Each string of a guitar ends in a brass ball, 4 mm across and 3 long, that must stay hooked under the bridge. This piece plugs the string's hole and keeps the ball there, yet a player must be able to pull it by hand to change strings. The hole in the bridge is 5.4 mm at the crown and tapers by 3° in all; the bridge is up to 8.5 mm thick there. Below it come 2.8 mm of top and a 2.5 mm plate, both with 5 mm holes. In front of each hole a ramp, 1.5 mm wide and up to 2.5 mm deep, is cut into the bridge and lets the string out toward the saddle. The strings are 0.305 to 1.346 mm thick and pull about 120 N each. Inside the body there is free depth below the plate. With six to a guitar, we need 18,000 a year.

The plate takes the string's pull; the pin only has to stop the ball from slipping back into the hole. At 18,000 a year it is injection moulded in ABS.

The shank has the hole's 3° taper and is 0.06 mm larger across, so a thumb's push wedges it. At 23 mm long it stands about 9 mm out below the plate, enough to stay beside the ball.

A groove 2 mm wide runs down the front. It is still 1.7 mm deep at the tip, so the thickest string fits, but the 3 mm long ball cannot enter and rests on the groove's edges. The tip is cut at 45° on that side, so the ball slides off it and up against the plate.

A collar and a round head give fingers a grip. The groove opens toward one mould half, so nothing is undercut.

CAD program (CadQuery, mm):

```python
"""Bridge pin. Its collar sits on z = 0; the string's groove faces -y."""

from math import radians, sqrt, tan
import cadquery as cq

PIN_D, PIN_L, PIN_TAPER = 5.4, 23, 3  # standard 3 degree bridge pins
FLUTE_W, FLUTE_FLOOR = 2, 0.4  # the pin's groove takes the twisted end of a bass string
DOME_R = 5.2  # level at the pin's axis


def pin_radius(depth):
    """Of a pin's seat, so far under the bridge's crown."""
    return PIN_D / 2 - depth * tan(radians(PIN_TAPER / 2))


wedged = 0.03
pin = (
    cq.Workplane("XZ")
    .moveTo(0, 6)
    .lineTo(0, -PIN_L)
    .lineTo(pin_radius(PIN_L) + wedged, -PIN_L)
    .lineTo(pin_radius(0) + wedged, 0)
    .lineTo(3.2, 0)
    .lineTo(3.2, 0.8)
    .lineTo(2.6, 1.2)
    .threePointArc((3.6, 3.6), (2, 5.6))
    .threePointArc((1, 6 - DOME_R + sqrt(DOME_R**2 - 1)), (0, 6))
    .close()
    .revolve(360, (0, 0, 0), (0, 1, 0))
)

flute = (
    cq.Workplane("XY")
    .box(FLUTE_W, PIN_D, 30, centered=(True, False, False))
    .translate((0, -FLUTE_FLOOR - PIN_D, -30))
)
pin = pin.cut(flute)

# the ball slides off this bevel, up against the plate
bevel = (
    cq.Workplane("YZ")
    .polyline([(0, -PIN_L), (-PIN_D, -PIN_L + PIN_D), (-PIN_D, -PIN_L)])
    .close()
    .extrude(PIN_D, both=True)
)
pin = pin.cut(bevel)

result = pin
```
